Five risers in a stamping tool, 20 a year, hold a thick steel shoe 90 mm above the clamping plate, so that slugs can fall between them and clamp nuts have room. They stand across the tool at x = −1,110, −436, 8, 769 and 1,110 mm from its centre, on a plate that reaches y = ±535, and M20 screws from the shoe pass down to the plate at y = 408 and −503, 444 and −503, ±503, ±408 and ±503 in that order. Three short risers of the same height stand between them, at x = 404 and 535. The most heavily loaded riser takes 833 kN, from two of the six stops that share the 250 t press's 2,500 kN and stand at y = ±422 or ±438. Oil drains 10 mm wide open in the shoe's underside right above two of the risers, at x = 4, y = 343 and at x = 785, y = ±343.

A riser is a plain bar in compression: 60 x 1,070 mm in plan and 90 mm high. Even under 833 kN the mean stress is 833,000 N / 61,600 mm² = 14 MPa. The stops press near the ends, though, not along the whole length. If each one's 417 kN came down on only 185 mm of the length and half the width, less the holes there, the stress would be 417,000 N / 4,980 mm² = 84 MPa. Mild steel S235 this thick yields at about 215 MPa, so it will do. It is milled from flat bar and painted.

All the risers, the three short ones too, are ground to height together. A high one would bend the shoe as the screws pull it down.

The five places need different screw positions. Each riser therefore has all five 22 mm holes, at y = −503, −408, 408, 444 and 503, and uses two of them. One piece then fits every place. The 60 mm width leaves 19 mm of steel on each side of a hole.

Two grooves, 6 mm wide and 3 mm deep, cross the top at y = ±343. Without them the riser would close the oil drains above it.

CAD program (build123d, mm):

```python
"""Riser. Origin under its middle: x counts from the riser's own centre line, y from the tool's centre, z from the underside."""

from collections import namedtuple
from build123d import *

def both(*places):
    """Each place and its twin on the other side of y = 0."""
    return [(x, side * y) for x, y in places for side in (1, -1)]


Metric = namedtuple("Metric", "pitch clear cbore head key")
M = {4: Metric(0.7, 4.5, 8, 7, 3), 6: Metric(1, 6.6, 11, 10, 5), 8: Metric(1.25, 9, 15, 13, 6),
     10: Metric(1.5, 11, 18, 16, 8), 12: Metric(1.75, 13.5, 20, 18, 10), 16: Metric(2, 17.5, 26, 24, 14),
     20: Metric(2.5, 22, 33, 30, 17), 24: Metric(3, 26, 40, 36, 19), 36: Metric(4, 39, 58, 54, 27)}
RISER_H = 90
SHOE_T = 90
MILL_R = 10
PLATE_W = 1070
RISER_W = 60
RISER_X = (-1110, -436, 8, 769, 1110)
RISER_SCREW_Y = 503
RISER_SCREWS = ([(x, y) for x, far in zip(RISER_X, (408, 444)) for y in (far, -RISER_SCREW_Y)]
                + both((RISER_X[2], RISER_SCREW_Y), (RISER_X[3], 408), (RISER_X[4], RISER_SCREW_Y)))
GUIDE_Y = 343
GUTTER_W, GUTTER_DEPTH, GUTTER_R = 6, 3, 2.5  # oil grooves
RISER_GUTTERS = [(-RISER_W, RISER_W, y - GUTTER_W / 2, y + GUTTER_W / 2) for y in (GUIDE_Y, -GUIDE_Y)]  # they keep the shoe's oil drains open
Holes = namedtuple("Holes", "places d depth cbore tap fit below", defaults=(None, None, False, False, False))
RISER_HOLES = [Holes(sorted({(0, y) for x, y in RISER_SCREWS}), M[20].clear)]
UP = (Align.CENTER, Align.CENTER, Align.MIN)
FLIPPED = (180, 0, 0)


def tapped(size, depth, pitch=None):
    """Threads at the current places; a blind one is drilled three pitches deeper."""
    pitch = pitch or M[size].pitch
    Hole(size / 2, depth)
    if depth:
        Hole((size - pitch) / 2, depth + 3 * pitch)


def drill(table, top):
    """Cuts a hole table into a plate that lies between z = 0 and top."""
    for row in table:
        with Locations(*[Location((x, y, 0), FLIPPED) if row.below else (x, y, top) for x, y in row.places]):
            if row.cbore:
                CounterBoreHole(row.d / 2, row.cbore[0] / 2, row.cbore[1], row.depth or top)
            if row.tap:
                tapped(row.d, row.depth)
            elif not row.cbore:
                Hole(row.d / 2, row.depth or top)


def pocket(bay, floor=0, x0=0, radius=MILL_R):
    """Mills the rectangle (x from, x to, y from, y to) down to a floor."""
    left, right, near, far = bay
    with BuildSketch(Plane.XY.offset(floor)) as outline:
        with Locations(((left + right) / 2 - x0, (near + far) / 2)):
            RectangleRounded(right - left, far - near, radius)
    extrude(outline.sketch, 2 * SHOE_T, mode=Mode.SUBTRACT)


length = PLATE_W
holes = RISER_HOLES
gutters = RISER_GUTTERS

with BuildPart() as piece:
    Box(RISER_W, length, RISER_H, align=UP)
    for bay in gutters:
        pocket(bay, RISER_H - GUTTER_DEPTH, radius=GUTTER_R)
    drill(holes, RISER_H)

result = piece.part
```
